An encoder hangs behind a motor's brake, and this part is the wall between them: it keeps lining dust from the optics, stops the encoder's body from turning and carries the encoder's cover. All stations run rearward from the brake housing's rear face, which has a 30 mm bore through a 4.5 mm wall and M3 threads at radius 30 (40°, 140°, 270°). A 12 mm shaft passes through with a 12 × 22 × 7 lip seal; the cover lands at 5.3 mm, with a 76 mm bore to be centred and M3 screws at radius 45.4 on the diagonals; the encoder's flat spring plate lies at 8 mm, held at (±30, 0), and two screw heads under it reach forward to 5.9 mm at (0, ±14.3). Both joints take a 78 × 1.5 O-ring and must hold IP65 in a hot motor. Loads are small: the drag of the encoder, whose weight rides on the shaft, and the pull of the cable on the cover. Yearly need: 6,000.

Space along the shaft is what this wall must save, so the seal sits inside the pilot that enters the brake housing. Pilot, front face and seal bore are turned from the same side, which keeps the lip concentric with the shaft. The rest of the A380 die casting stays as cast, apart from its screw holes.

The web is 4.5 mm thick. Round the shaft it rises to 5.3 mm and no further, 0.6 mm clear of the screw heads at 5.9. Two bosses rise to 8 mm for the spring plate, tapped M3.

The outline is an octagon, 89 × 86 mm, whose cut corners still hold the cover's threads. A cast rim stands 2.5 mm above the rear face and centres the 76 mm bore with 0.3 mm of play a side. Each face has a cast groove 1.2 mm deep, which squeezes the 1.5 mm O-ring by a fifth. The housing screws pass through 3.4 mm holes inside the sealed ring.

CAD program (build123d, mm):

```python
"""Encoder base."""

import functools
import math
from build123d import *

STOCK = 0.5
LEAD_IN = 0.5  # chamfer of spigots, seats and shaft ends
CLEAR = {2: 2.2, 2.5: 2.8, 3: 3.4, 4: 4.5, 5: 5.5}  # clearance holes
UP = (Align.CENTER, Align.CENTER, Align.MIN)


def polar(radius, angle):
    return radius * math.cos(math.radians(angle)), radius * math.sin(math.radians(angle))


def circle_of(radius, count, start=0):
    return [polar(radius, start + k * 360 / count) for k in range(count)]


FLANGE = 100
SPIGOT_FIT = 0.04
DUST_SEAL = (12, 22, 7)
OCTAGON_X, OCTAGON_Y, OCTAGON_CORNER, BASE_FLANGE_T = 44.5, 43, 16.5, 5.3
BASE_T = 4.5  # the web
COVER_SCREW_R = 45.4
COVER_SCREWS = circle_of(COVER_SCREW_R, 4, 45)
COVER_BORE = 76
BASE_PILOT_D, BASE_PILOT_L, BASE_RING_D = 30, 4, 78
BASE_SCREWS, TAB_SCREWS, TAB_BOSS = [polar(30, angle) for angle in (40, 140, 270)], circle_of(30, 2), 8  # uneven, so that the base fits one way only


def seat(d, mouth, floor, lead=LEAD_IN):
    """Contour of a bore or of a shaft's seat (negative lead), from its chamfered mouth inward."""
    return [(d / 2 + lead, mouth), (d / 2, mouth + math.copysign(lead, floor - mouth)), (d / 2, floor)]


def half_section(points):
    with BuildSketch(Plane.XZ) as sketch:
        Polygon(*points, align=None)
    return sketch.sketch


def outside_of(contour, way):
    """What turning takes off: all that lies outside the contour and before its first point."""
    (r0, z0), (r1, z1) = contour[0], contour[-1]
    return half_section([(0, z0), *contour, (FLANGE, z1), (FLANGE, z0 + 5 * way), (0, z0 + 5 * way)])


def inside_of(contour):
    """What boring takes out."""
    return half_section([(0, contour[0][1]), *contour, (0, contour[-1][1])])


def facing_rear(points, z):
    return [Location((x, y, z)) for x, y in points]


def octagon_section():
    with BuildSketch() as sketch:
        Rectangle(2 * OCTAGON_X, 2 * OCTAGON_Y)
        chamfer(sketch.vertices(), OCTAGON_CORNER)
        fillet(sketch.vertices(), 3)
    return sketch.sketch


BASE_PILOT = seat(BASE_PILOT_D - SPIGOT_FIT, -BASE_PILOT_L, 0, -LEAD_IN)
DUST_SEAL_FLOOR = DUST_SEAL[2] + 0.3 - BASE_PILOT_L
BASE_SEAL_SEAT = [*seat(DUST_SEAL[1], -BASE_PILOT_L, DUST_SEAL_FLOOR), (8.5, DUST_SEAL_FLOOR), (8.5, BASE_T + 1.5)]
BASE_GROOVE_DEEP = 1.2  # a groove for an O-ring in each face


@functools.cache
def encoder_base_casting():
    nose, r = -BASE_PILOT_L - STOCK, BASE_RING_D / 2
    with BuildPart() as part:
        extrude(Pos(0, 0, BASE_FLANGE_T) * octagon_section(), -BASE_FLANGE_T - STOCK, taper=2)
        revolve(inside_of([(36, BASE_FLANGE_T), (36, BASE_T)]), Axis.Z, mode=Mode.SUBTRACT)
        revolve(half_section([(0, nose), (15.3, nose), (15.6, 0), (14.5, BASE_T), (13.5, BASE_T + 0.8), (0, BASE_T + 0.8)]), Axis.Z)
        # rim that centres the cover
        revolve(half_section([(34.2, BASE_T), (COVER_BORE / 2 - 0.2, BASE_T), (COVER_BORE / 2 - 0.5, BASE_T + 2.8), (37, BASE_T + 3.3), (35.1, BASE_T + 3.3), (34.8, BASE_T + 0.6)]), Axis.Z)
        with Locations(facing_rear(TAB_SCREWS, BASE_T)):
            Cone(3.8, 3.5, TAB_BOSS - BASE_T, align=UP)
        for mouth, floor in ((-STOCK, BASE_GROOVE_DEEP), (BASE_FLANGE_T + STOCK, BASE_FLANGE_T - BASE_GROOVE_DEEP)):
            revolve(half_section([(r - 0.35, mouth), (r - 0.15, floor), (r + 1.85, floor), (r + 2.05, mouth)]), Axis.Z, mode=Mode.SUBTRACT)
        revolve(inside_of([(10.7, nose), (10.3, DUST_SEAL_FLOOR - STOCK), (8.2, DUST_SEAL_FLOOR - STOCK), (8, BASE_T + 1)]), Axis.Z, mode=Mode.SUBTRACT)
    return part.part


with BuildPart() as part:
    add(encoder_base_casting())
    revolve(outside_of(BASE_PILOT, -1), Axis.Z, mode=Mode.SUBTRACT)
    revolve(inside_of(BASE_SEAL_SEAT), Axis.Z, mode=Mode.SUBTRACT)
    with Locations(BASE_SCREWS):
        Hole(CLEAR[3] / 2)
    with Locations(COVER_SCREWS + TAB_SCREWS):
        Hole(3 / 2)

result = part.part
```
